A funnel leads bottles into cartons with thin plastic leaves. This bar carries the leaf at one end of a carton and ties the funnel's two long bars together. Six per machine, 180 a year.

- The long stainless bars face each other, 205 mm apart at this bar's middle. Both faces lean outward by 10 degrees going up. The bar is welded between them.
- The leaf is 1 mm thick and 176 mm wide, and leans 20 degrees from upright about the bar's length. Two M5 x 8 button screws hold it, 110 mm apart.
- Passing bottles bend the leaf with about 11 N.
- The next carton's leaf hangs back to back with this one, so leaf and bar together may be at most 12 mm thick.
- Splashed with beer.

The load is slight, so room and screws set the section. Flat bar of 12.7 x 7.94 mm in stainless 304 makes 8.9 mm with the leaf, within the 12 mm. It also takes 7 mm of each M5 screw without letting the tip come out at the back. The threads go right through at 55 mm on either side of the middle.

The ends need care. The bar lies rolled by 20 degrees between faces that lean by 10, so a square cut would gape. Seen in the bar's own axes, each end is cut with a slope of 0.166 across its width and 0.060 through its thickness, about 9.4 and 3.5 degrees. A saw with a tilting head makes both in one cut. The ends then lie flat on the long bars for welding, and the bar measures 205 mm along its middle.

The part in FreeCAD (millimetres):

```python
"""End bar, laid flat about its middle: the leaf goes on the +z face, and the +y edge is the upper one in the funnel."""

import math
import FreeCAD as App
import Part
from FreeCAD import Vector

T3 = 3.04
T8 = 7.94
T13 = 12.7
BOTTLE_D = 90
TONGUE_Y = BOTTLE_D + 1.5
TONGUE_L = 56
TONGUE_TILT = 10
END_TILT = 20
END_T = 1
END_HOLES = (-55, 55)


def holes(d, points=((0, 0),)):
    """Through holes."""
    return [Part.makeCylinder(d / 2, 2 * T8, Vector(x, y, -T8)) for x, y in points]


def on_x(values, y=0):
    return [(x, y) for x in values]


def end_bar_face():
    """The leaning face of a long bar, seen from this bar's middle: its distance, and its slopes across this bar's width and through its thickness."""
    slope, tilt = math.tan(math.radians(TONGUE_TILT)), math.radians(END_TILT)
    height = (TONGUE_L - T13 / 2) * math.cos(tilt) - (END_T + T8 / 2) * math.sin(tilt)
    return TONGUE_Y + T3 / math.cos(math.radians(TONGUE_TILT)) + slope * height, slope * math.cos(tilt), slope * math.sin(tilt)


half, mitre, bevel = end_bar_face()
length = 2 * half + T13
part = Part.makeBox(length, T13, T8, Vector(-length / 2, -T13 / 2, -T8 / 2))
for s in (-1, 1):
    # the flat base of the cylinder trims the end
    part = part.cut(Part.makeCylinder(T13, 2 * T13, Vector(s * half, 0, 0), Vector(s, -mitre, -bevel)))
part = part.cut(holes(5, on_x(END_HOLES)))

result = part
Part.show(result)
```
